Each of a robot vacuum's two side brushes is a slit ring that the buyer pushes on and pulls off by hand; what it sits on is wanted here, 400,000 a year. Heights are from the floor on the brush's axis. A 3 mm steel spindle with a knurl ends at 3.5 mm, and its fixed bearing boss ends at 12 mm. The ring fills 1.5 to 6 mm. Its bore is 21 mm, widened by about 0.5 mm in radius at the lower edge, and its top face has 24 V-shaped notches, 2.1 mm deep and 2.9 mm wide, which end 11.4 mm from the axis. The well around it narrows from 42 mm across at 3.5 mm to 35 mm at its roof, 13 mm up. A jam puts up to 144 mN·m on one brush. Hair should be kept from the spindle, and the underside must clear 1 mm steps.

Holding the ring and turning it are separate jobs. A bead of 0.45 mm near the lower edge holds it: the slit ring springs over and lets go at an estimated 20 N. Two pointed keys under the shoulder turn it, and with 24 notches they find a place at any angle.

Their sloping sides try to lift the ring off. In a jam they carry 144/11 = 13 N, and the slope of 1.25 in 2 turns that into 8 N, well under the bead's hold.

Above the ring the seat flares to a 30 mm flange that covers the spindle's bearing from hair. The hub ends 0.2 mm below the boss. The foot clears the floor by 1.2 mm.

It is a cup with 1.2 mm walls, moulded in acetal, which keeps its bead through many changes. The 2.96 mm bore grips the spindle over 8 mm, below a lead-in of 0.3 mm. Two slides form the outside above the bead.

CAD program (CadQuery, mm):

```python
"""Brush seat."""

from math import radians, tan
import cadquery as cq

DRAFT = 0.6
THIN = 1.2
SIDES = (1, -1)
SEAT_D, SEAT_FLANGE_D, SEAT_Z, SEAT_TOP_Z = 21, 30, 1.2, 11.8
SPINDLE_D = 3
SPINDLE_Z = 3.5
HUB_Z = 1.5
HUB_H = 4.5
KEY_W = 2.7
KEY_H = 2
KEY_R = 11.3
BEAD, BEAD_Z, BEAD_RISE = 0.45, 2.4, 0.3  # holds a brush with about 20 N, and lets it go when it is pulled


def lean(height, angle=DRAFT):
    return abs(height) * tan(radians(angle))


def turned(profile):
    """A profile of (radius, height) turned about the upright axis."""
    return cq.Workplane("XZ").polyline(profile).close().revolve(360, (0, 0, 0), (0, 1, 0))


def post(diameter, start, end, angle=DRAFT):
    """A round boss that has the diameter at its end, and grows toward its start."""
    return turned([(0, start), (diameter / 2 + lean(end - start, angle), start), (diameter / 2, end), (0, end)])


def bore(diameter, mouth, end):
    """A seat for a pin or shaft, with a lead-in."""
    way = 1 if end > mouth else -1
    return turned([(0, mouth), (diameter / 2 + 0.2, mouth), (diameter / 2, mouth + way * 0.3), (diameter / 2, end), (0, end)])


def seat_radius(z):
    return SEAT_D / 2 + lean(z - SEAT_Z, 1)


def brush_key():
    """A pointed key of the seat."""
    top, half, tip = HUB_Z + HUB_H, KEY_W / 2, 0.1
    return (
        cq.Workplane("YZ", origin=(KEY_R, 0, 0))
        .polyline([(-half, top), (-tip, top - KEY_H), (tip, top - KEY_H), (half, top)])
        .close()
        .extrude(-(KEY_R - SEAT_D / 2 + 0.5))
    )


def make_brush_seat():
    step, flange, bead = HUB_Z + HUB_H, SEAT_FLANGE_D / 2, seat_radius(BEAD_Z) + BEAD
    seat = turned([
        (0, SEAT_Z), (SEAT_D / 2 - 0.2, SEAT_Z), (bead, BEAD_Z - BEAD_RISE - 0.2), (bead, BEAD_Z - BEAD_RISE),
        (seat_radius(BEAD_Z), BEAD_Z), (seat_radius(step), step),
        (SEAT_D / 2 + 1.2, step), (flange, SEAT_TOP_Z - 1.6), (flange, SEAT_TOP_Z - 0.6), (flange - 1.2, SEAT_TOP_Z - 0.6),
        (SEAT_D / 2 + 0.6, step + THIN), (seat_radius(step) - THIN, step + THIN),
        (SEAT_D / 2 - THIN, SEAT_Z + THIN), (0, SEAT_Z + THIN),
    ])
    seat = seat.union(post(SPINDLE_D + 2.8, SEAT_Z + THIN, SEAT_TOP_Z))
    seat = seat.cut(bore(SPINDLE_D - 0.04, SEAT_TOP_Z, SPINDLE_Z))
    for s in SIDES:
        seat = seat.union(brush_key().rotate((0, 0, 0), (0, 0, 1), s * 90))
    return seat


result = make_brush_seat()
```
